- What it does: closes the back of a robot's connector box and carries the power and encoder sockets.
- Datum: centre of the plate, y across, z up.
- Box: rim 300 x 142 with 4 mm corners, under a gasket. M4 threads at (±75, ±63) and (±142, 0).
- Power socket: flange 140 x 43.4, insert 104 x 27 passing through, M4 screws at ±65, ±16 from its centre.
- Encoder socket: flange 93 x 43.4, insert 57 x 27, M4 screws at ±41.5, ±16.
- Both sockets are screwed on from outside; nobody can hold a nut behind them.
- An M5 earth screw goes in from inside.
- Load: plugs are pushed on and pulled off by hand, and locked with levers.
- IP54 in a welding cell. 400 a year.

This is a flat piece with two windows and a few holes, so it is cut from S235 plate on the laser, with no tooling. The socket screws need threads in the plate itself. At 5 mm thick, an M4 thread has 5 / 0.7 = 7 turns; a 2 mm sheet would give fewer than three. The same thickness keeps the plate flat on its gasket when a plug is pulled.

The sockets stand side by side, centred at y = 50 and y = -72, both 15 mm above the middle. That leaves 5.5 mm between their flanges. The windows are 112 x 35 and 65 x 35 mm, so the inserts pass with 4 mm on every side and the flanges still cover the edges. The M5 earth thread sits 39 mm below the middle, under the sockets. The outline follows the box, and the rim holes are 4.5 mm.

The model, in OpenSCAD:

```openscad
// Connector plate, lying flat: x runs across it and y up it, with its centre at (0, 81). Its inside is at z = 0 and its outside at z = 5.

$fn = 96;
eps = 0.01;

BOX_HALF = 150;
BOX_Z = [10, 152];

CLEARANCE_M4 = 4.5;
SOCKET_SCREW = 4;  // M4, tapped through
EARTH_SCREW = 5;   // M5, tapped through

BOX_MIDDLE = [0, (BOX_Z[0] + BOX_Z[1]) / 2];
PLATE_SCREWS = concat(corners_of(75, 63, BOX_MIDDLE), [[-142, BOX_MIDDLE[1]], [142, BOX_MIDDLE[1]]]);

PLATE_THICKNESS = 5;
SOCKETS = [[140, [50, 96]], [93, [-72, 96]]];  // length, centre
PLATE_EARTH = [0, 42];

function corners_of(a, b, centre = [0, 0]) =
    [for (c = [[1, 1], [-1, 1], [-1, -1], [1, -1]]) centre + [c[0] * a, c[1] * b]];

function socket_screws(length, at = [0, 0]) = corners_of(length / 2 - 5, 16, at);

// A rectangle with round corners.
module plate(size, r, at = [0, 0]) {
    translate(at)
        offset(r = r)
            square([size[0] - 2 * r, size[1] - 2 * r], center = true);
}

module holes_at(d, places) {
    for (at = places)
        translate(at)
            circle(d = d);
}

module cutouts() {
    holes_at(CLEARANCE_M4, PLATE_SCREWS);
    for (socket = SOCKETS)
        plate([socket[0] - 28, 35], 3, socket[1]);
}

module tapped() {
    // socket screws
    for (socket = SOCKETS)
        holes_at(SOCKET_SCREW, socket_screws(socket[0], socket[1]));
    // earth screw
    holes_at(EARTH_SCREW, [PLATE_EARTH]);
}

difference() {
    linear_extrude(PLATE_THICKNESS)
        plate([2 * BOX_HALF, BOX_Z[1] - BOX_Z[0]], 4, BOX_MIDDLE);
    translate([0, 0, -eps])
        linear_extrude(PLATE_THICKNESS + 2 * eps) {
            cutouts();
            tapped();
        }
}
```
